- Terminal pad that joins a busbar to one end of the primary coil in a 12 kV, 200 A current transformer cast in epoxy.
- Datum: midway between the busbar bolts, on the contact face. "Outward" is towards the incoming bar.
- Busbar: level, 50 mm wide. Two M12 bolts, 16 mm each side of the datum along the bar, reach 17 to 20 mm down and are tightened to 40 N·m.
- Coil tail: a pliant pack of upright soft copper tapes 16 mm wide, just to one side of the centreline. The outward face is 43 mm outward; the bare top 15 mm starts 28 mm down.
- Room: the resin surface is 2 mm below the contact face and 60 mm wide. The resin ends 60 mm outward. Inward of the tail, the taped coil starts 33 mm down.
- Fault: 18 kA for one second, and 1,000 N sideways from the bar.
- Resin cures at 140 °C; service is indoors, with some damp.
- 12,000 a year.

The contact face and threads must survive a hot joint close below them. I braze the tail to a 5 mm tongue, 28 to 43 mm down. The tongue is 33 mm wide, about 135 mm² after draft, so the fault gives 18,000 / 135 = 133 A/mm² on average, and more at the lap, where the tail covers only half the width. The draft slants the lap face by 16 x tan 3° = 0.8 mm across the tail, too wide a gap for the braze, so the brazing tongs need jaws cut to the slant, to press the soft tapes flat against it.

The pad is ETP copper, 80 x 50 mm and at most 7 mm thick, so each thread gets a boss 28 mm deep. Threads run 21 mm, past the longest bolt. At 40 N·m a bolt pulls 40 / (0.2 x 0.012) = 17 kN, about 30 MPa of shear over 17 mm of thread. Soft copper yields near 40 in tension, but near 0.58 x 40 = 23 in shear, so the threads as drawn yield at full torque. They strip only near 150, so they should hold, but they take a set and may lose grip. The torque needs testing, with repeated tightening and at service heat, before the dies are cut. If the grip fades, the pad needs a hardened copper such as CuCr1Zr.

The inner boss spreads 4 mm at its foot to key into the resin. Buried edges are bevelled or rounded, because sharp live edges concentrate the field.

Milling would take an 88 x 50 x 43 mm block, 1.7 kg, for a 0.5 kg part. At 12,000 a year I hot-press it with 3° of draft, then face, trim, tap and silver-plate it.

The part in build123d (millimetres):

```python
"""Primary pad."""

from functools import cache
from math import radians, tan
from build123d import *

PAD_L = 80
PAD_W = 50
PAD_R = 3
PAD_X = 75
PAD_M = 12
PAD_PITCH = 32
PAD_T, PAD_LAND, PAD_BEVEL, PAD_TAP, PAD_DRILL = 7, 5, 2.5, 21, 24
BOSS_L, BOSS_DOWN, BOSS_TOE = 22, 28, 4  # a boss under each thread; the toe keys it into the resin
TONGUE_T = 5
TONGUE_DOWN = 16
TONGUE_END = 43
FORGE_STOCK, FORGE_DRAFT, FORGE_R, FORGE_CORNER, FORGE_EDGE = 1, 3, 3, 2.4, 1.5
TAP_DRILL = {6: 5, 8: 6.8, 10: 8.5, 12: 10.2}
DRILL_POINT = 140
PRIMARY_TURNS = 4
TAPES = 15
TAPE_W = 16
TAPE_T = 0.5
GLASS_T = 0.5
LOOP_L = 206
TURN_W, TURN_T = TAPE_W + GLASS_T, TAPES * TAPE_T + GLASS_T
BUILD = PRIMARY_TURNS // 2 * TURN_T
TAIL_X = LOOP_L / 2 + BUILD
TONGUE_X = TAIL_X - 2 * GLASS_T  # the lap is bare and pressed tight
DOWN = (Align.CENTER, Align.CENTER, Align.MAX)


def tapped_hole(m, tap, drill):
    """A blind thread that goes down from z = 0, with its drilled end."""
    r = TAP_DRILL[m] / 2
    tip = drill + r / tan(radians(DRILL_POINT / 2))
    with BuildPart() as hole:
        with BuildSketch(Plane.XZ):
            Polygon((0, 0), (0, -tip), (r, -drill), (r, -tap), (m / 2, -tap), (m / 2, 0), align=None)
        revolve(axis=Axis.Z)
    return hole.part


@cache
def pad_forging():  # parts on the long middle plane; the thin tongue keeps the braze's heat from the plated face and threads
    near, far, lap = (PAD_PITCH - BOSS_L) / 2, (PAD_PITCH + BOSS_L) / 2, TONGUE_X - PAD_X
    wide, under = PAD_W / 2 + FORGE_STOCK, TONGUE_DOWN + TONGUE_T
    stock = FORGE_STOCK + wide * tan(radians(FORGE_DRAFT))
    with BuildPart() as forging:
        with BuildSketch(Plane.XZ) as side:  # the inner boss, and the outer one with the tongue
            Polygon((-far, 0), (-far - BOSS_TOE, -BOSS_DOWN), (-near, -BOSS_DOWN), (-near, 0), align=None)
            Polygon((near, 0), (near, -BOSS_DOWN), (far, -BOSS_DOWN), (far, -under), (lap, -under), (lap, -TONGUE_END),
                    (lap + TONGUE_T, -TONGUE_END), (lap + TONGUE_T, -TONGUE_DOWN), (far, -TONGUE_DOWN), (far, 0), align=None)
            fillet(side.vertices(), FORGE_CORNER)
        extrude(amount=TURN_W, taper=FORGE_DRAFT)
        fillet(forging.edges().group_by(Axis.Y)[0], FORGE_EDGE)
        with BuildSketch(Plane.XZ), Locations((0, (stock - PAD_T) / 2)):  # the flange
            RectangleRounded(PAD_L + 2 * stock, PAD_T + stock, FORGE_R)
        extrude(amount=wide, taper=FORGE_DRAFT)
        fillet(forging.edges(Select.NEW), FORGE_R)
        fillet(forging.edges().group_by(Axis.Y)[0], FORGE_EDGE)
        mirror(about=Plane.XZ)
    return forging.part


hole = tapped_hole(PAD_M, PAD_TAP, PAD_DRILL)
with BuildPart() as pad:
    with BuildSketch():
        RectangleRounded(PAD_L, PAD_W, PAD_R)
    extrude(amount=-PAD_LAND)
    extrude(pad.faces().sort_by(Axis.Z)[0], PAD_BEVEL, taper=45)  # no sharp edge lies in the resin
    with Locations((0, 0, -PAD_LAND - PAD_BEVEL)):  # the rest stays as forged
        Box(2 * PAD_L, PAD_W, TONGUE_END, align=DOWN)
    add(pad_forging(), mode=Mode.INTERSECT)
    with GridLocations(PAD_PITCH, 0, 2, 1):
        add(hole, mode=Mode.SUBTRACT)

result = pad.part
```
